- Rear lid of a gripper's spring housing. It must keep the compressed spring in when the housing is taken off.
- Seat: a flat face, x ±21 mm, y −15 to +19 mm from the spring's axis.
- The face has M3 threads at (10, 11) and (−10, −11).
- Cap screws in 6 mm counterbores at (−10, 11) and (10, −11) must go in and out with the lid on. So must an M4 cap screw on the axis, with a 7 mm head.
- Spring and seat are 21 mm across and push outward with up to 108 N.
- Indoor use; 400 a year.

A flat plate does everything asked here, so it is laser-cut from 5052 sheet and anodised, with no machining.

Two 3.4 mm holes take the lid's own screws. Two 6 mm holes and an 8 mm hole in the middle let the other three screws pass right through, while the 21 mm spring cannot.

With the housing off, the spring pushes on the lid with about 90 N and has 28 mm to go before it is slack, far more than the lid's screws reach into their threads. Undone by hand, they would let the lid fly off. It must go on and come off under a press that holds it down until the spring is slack.

Thickness follows from the spring. The lid's screws are 29.7 mm apart across a diagonal, so 108 N in the middle gives 108 × 29.7 / 4 = 800 N·mm. Across that line about 28.5 mm of metal remains between the holes. At 1.5 mm thick the stress is close to 75 MPa, well below the yield of 5052-H32.

The outline is 38 × 32 mm: it stands 2 mm inside the seat at the top and sides and is flush at the bottom. Corners are rounded to 1.5 mm.

The model, in CadQuery:

```python
"""End cover. Two holes take its screws; the spring housing's screws and the M4 screw on the axis pass right through it."""

import cadquery as cq

SIDES = (1, -1)
CLEAR = {2.5: 2.7, 3: 3.4, 4: 4.5}  # ISO 273
COUNTERBORE = {3: 6, 4: 7.4}
LEAD = 0.3  # added all round to the middle hole
TIE_X, TIE_Y = 10, 11
CYLINDER_SCREWS = [(s * TIE_X, s * TIE_Y) for s in SIDES]
SPRING_SCREWS = [(-s * TIE_X, s * TIE_Y) for s in SIDES]
CASE_HALF = 21
CASE_TOP = 19
CASE_BOTTOM = -15
LID_THICK, LID_INSET, LID_RADIUS = 1.5, 2, 1.5

result = (
    cq.Workplane("XY")
    .moveTo(0, (CASE_TOP - LID_INSET + CASE_BOTTOM) / 2)
    .rect(2 * (CASE_HALF - LID_INSET), CASE_TOP - LID_INSET - CASE_BOTTOM)
    .extrude(LID_THICK)
    .edges("|Z")
    .fillet(LID_RADIUS)
)
for places, d in ((CYLINDER_SCREWS, CLEAR[3]), (SPRING_SCREWS, COUNTERBORE[3]), ([(0, 0)], COUNTERBORE[4] + 2 * LEAD)):
    result = result.cut(cq.Workplane("XY").pushPoints(places).circle(d / 2).extrude(LID_THICK))
```
